- Core of a hollow robot joint: it holds gear, shaft bearings, motor and brake on one axis. Six a year.
- Datum: its seat on the joint housing's ledge; plus is toward the brake.
- Joint housing: bore 184 mm; 12 M4 threads on 172 mm from 0°.
- Circular spline: 110 mm across, back face at -28.5; 12 M5 on 100 mm from 15°.
- Shaft bearings: 52 mm outside, from -20.5 to -0.5. Their clamp, 69 mm across, seats at -21.5 with four M3 on 62 mm from 45°. A 44 mm shaft collar follows the bearings; grease must stay in front.
- Output encoder: bore 134 mm, against the datum's gear side; three M3 on 145 mm from 67.5°. Its lead passes at 270°.
- Stator: 85 mm across, bonded, stack +10 to +33; windings 81 mm across, +3.5 to +39.5; leads leave at 202.5°.
- Brake: face at +41.5, four M3 on 93 mm from 0°; its spigot, 85 mm across and 1.5 mm long, enters the motor's sleeve.
- Torque from the gear: 372 Nm.

Gear, bearings and encoder must share an axis, so their seats are turned in one chucking from 7075 bar. The gear's pilot is 110.01 mm and 4 mm deep, and the bearing seat 52.01 mm.

Torque enters through a 9 mm thick flange, where each M5 carries 372 / (12 × 0.05) = 620 N. It passes a neck 70 mm across to the outer flange. The weakest place is where the gear's flange meets the neck, only 2 mm thick behind the bearing clamp's pocket: 372,000 / (2π × 35² × 2) = 24 MPa.

The motor's sleeve carries no gear torque and has a wall of 3 mm. At its end a thicker collar is milled away except for four 9 mm lugs, which take the brake's screws. A notch there lets the motor's leads out, and a 5.5 mm hole in the flange passes the encoder's.

Behind the bearings the bore closes to 44.5 mm, a gap seal of 0.25 mm on the shaft's collar.

CAD program (CadQuery, mm):

```python
"""Large motor housing. z runs from the joint's output face toward the brake; the seat on the joint housing's ledge, the brief's datum, is at z = 80.5."""

import math
import cadquery as cq

PITCH = {2: 0.4, 2.5: 0.45, 3: 0.5, 4: 0.7, 5: 0.8, 6: 1, 8: 1.25, 12: 1.75}
CLEAR = {2: 2.4, 2.5: 2.9, 3: 3.4, 4: 4.5, 5: 5.5, 8: 9, 12: 13.5}
PLAY = 0.025
INPUT_FIT = 0.005
GEAR_FIT = 0.005
SEAL_GAP = 0.25  # of the gap seals round the gear's grease and the brake's dust; their faces carry an anti-creep film
BOND = 0.03  # glue line of a bonded seat
LEAD = 0.5  # lead-in chamfer
CORNER = 3.5  # inside corner left by a 6 mm cutter
CUP_FROM = 8
SPLINE_PILOT = 4  # the depth of the gear's pilot
HUB_WALL = 7
MOTOR_FLANGE = 3.5
SPLINE_FLANGE = 9
INPUT_BEARING_WIDTH = 7
INPUT_SPACER = 6
WINDING = 6.5
THIN_WALL = 3
BRAKE_COLLAR = 11
BRAKE_LUG = 9
SPLINE_SCREWS = 12
ENCODER_SCREWS = 3
READER_SPIGOT = 1.5
LEAD_ANGLE = {"motor": 202.5, "output encoder": 270}  # where leads leave the motor housing
LEAD_NOTCH = 7
LEAD_HOLE = 5.5

# All round sizes are radii.
length = 84  # between the two flange faces
hub = 85  # output bearings' bore
bearing = 93  # output bearings' outside
gear = 55  # circular spline
cup_length = 44
gear_screw = 5  # screws and dowels of cup and circular spline
motor_screws = 12  # how many
journal = 20  # input bearings' bore
stator = 42.5
stack = 23

track = (hub - 18, hub - HUB_WALL)
motor_flange = bearing - 1
motor_bolts = bearing - 7
spline_bolts = gear - 5
gear_to = CUP_FROM + cup_length
journal_outside = journal + 6
journal_from = gear_to + 8
journal_to = journal_from + 2 * INPUT_BEARING_WIDTH + INPUT_SPACER
stack_from = journal_to + 4 + WINDING
motor_to = stack_from + stack + WINDING + 2
motor = stator + 8.5
waist = stator + THIN_WALL
collar = journal + 2
brake_bolts = stator + 4


def chamfered(points):
    """The corners of an outline; a third number breaks that corner."""
    out = []
    for before, point, after in zip(points[-1:] + points, points, points[1:] + points[:1]):
        here = cq.Vector(*point[:2])
        legs = [here + (cq.Vector(*p[:2]) - here).normalized() * point[2] for p in (before, after)] if len(point) == 3 else [here]
        out += [(p.x, p.y) for p in legs]
    return out


def drilled(places, d, depth):
    return places.circle(d / 2).extrude(-depth)


def tapped(places, d, depth):
    """A blind thread with its core hole."""
    core = drilled(places, d - PITCH[d], depth + 1.5 * PITCH[d] + 0.2)
    return drilled(places, d, depth).union(core)


def up(z):
    return cq.Workplane("XY", origin=(0, 0, z))


def down(z):
    return cq.Workplane(cq.Plane(origin=(0, 0, z), xDir=(1, 0, 0), normal=(0, 0, -1)))


def circle_of(r, count, start, face):
    """Places on a bolt circle; face is up(z) or down(z)."""
    return face.polarArray(r, start, 360, count)


def motor_housing_profile():
    """The pilots of gear, encoder and flange are turned in one chucking with the bearing seat. Behind the bearings the bore is a gap seal on the shaft's collar."""
    r, flange, reader, front, seal = journal_outside, length - MOTOR_FLANGE, track[0] - PLAY, gear_to - SPLINE_PILOT, collar + SEAL_GAP
    return [(gear + GEAR_FIT, front, 0.3), (gear + 3, front, LEAD), (gear + 3, gear_to + SPLINE_FLANGE), (r + 9, gear_to + SPLINE_FLANGE),
            (r + 9, flange - READER_SPIGOT), (reader, flange - READER_SPIGOT, 0.3), (reader, flange), (motor_flange - GEAR_FIT, flange, LEAD),
            (motor_flange - GEAR_FIT, length), (waist, length), (waist, motor_to - BRAKE_COLLAR), (motor, motor_to - BRAKE_COLLAR), (motor, motor_to),
            (stator + BOND, motor_to, LEAD),
            (stator + BOND, stack_from), (stator - 1.5, stack_from), (stator - 1.5, journal_to + 3), (seal, journal_to + 3),
            (seal, journal_to + 0.5), (r - 2, journal_to + 0.5), (r - 2, journal_to), (r + INPUT_FIT, journal_to), (r + INPUT_FIT, journal_from - 1, LEAD),
            (r + 9, journal_from - 1), (r + 9, gear_to), (gear + GEAR_FIT, gear_to)]


spline_seats = circle_of(spline_bolts, SPLINE_SCREWS, 180 / SPLINE_SCREWS, down(gear_to))
input_clamp_seats = circle_of(journal_outside + 5, 4, 45, down(journal_from - 1))
encoder_seats = circle_of(sum(track) / 2, ENCODER_SCREWS, 67.5, up(length))

# The way for the output encoder's lead.
lead_hole = circle_of(sum(track) / 2, 1, LEAD_ANGLE["output encoder"], up(length))

# The way for the motor's leads.
lead_notch = (
    circle_of(stator + 4, 1, LEAD_ANGLE["motor"], up(motor_to))
    .rect(14, LEAD_NOTCH)
    .extrude(-LEAD_NOTCH)
)

# What is milled away between the brake's screws.
collar_bays = (
    up(motor_to)
    .circle(motor + 4)
    .circle(waist + 0.25)
    .extrude(-BRAKE_COLLAR)
    .polarArray(motor, 0, 360, 4)
    .rect(30, BRAKE_LUG)
    .cutBlind(-BRAKE_COLLAR)
    .edges("|Z")
    .filter(lambda e: math.hypot(e.Center().x, e.Center().y) < motor)
    .fillet(CORNER)
)

housing = (
    cq.Workplane("XZ")
    .polyline(chamfered(motor_housing_profile()))
    .close()
    .revolve(360, (0, 0, 0), (0, 1, 0))
    .cut(drilled(spline_seats, gear_screw, SPLINE_FLANGE))
    .cut(tapped(input_clamp_seats, 3, 6))
    .cut(drilled(circle_of(motor_bolts, motor_screws, 0, up(length)), CLEAR[4], MOTOR_FLANGE))
    .cut(drilled(encoder_seats, CLEAR[3], MOTOR_FLANGE))
    .cut(drilled(lead_hole, LEAD_HOLE, MOTOR_FLANGE))
    .cut(tapped(circle_of(brake_bolts, 4, 0, up(motor_to)), 3, 8))
    .cut(collar_bays)
    .cut(lead_notch)
)

result = housing
```
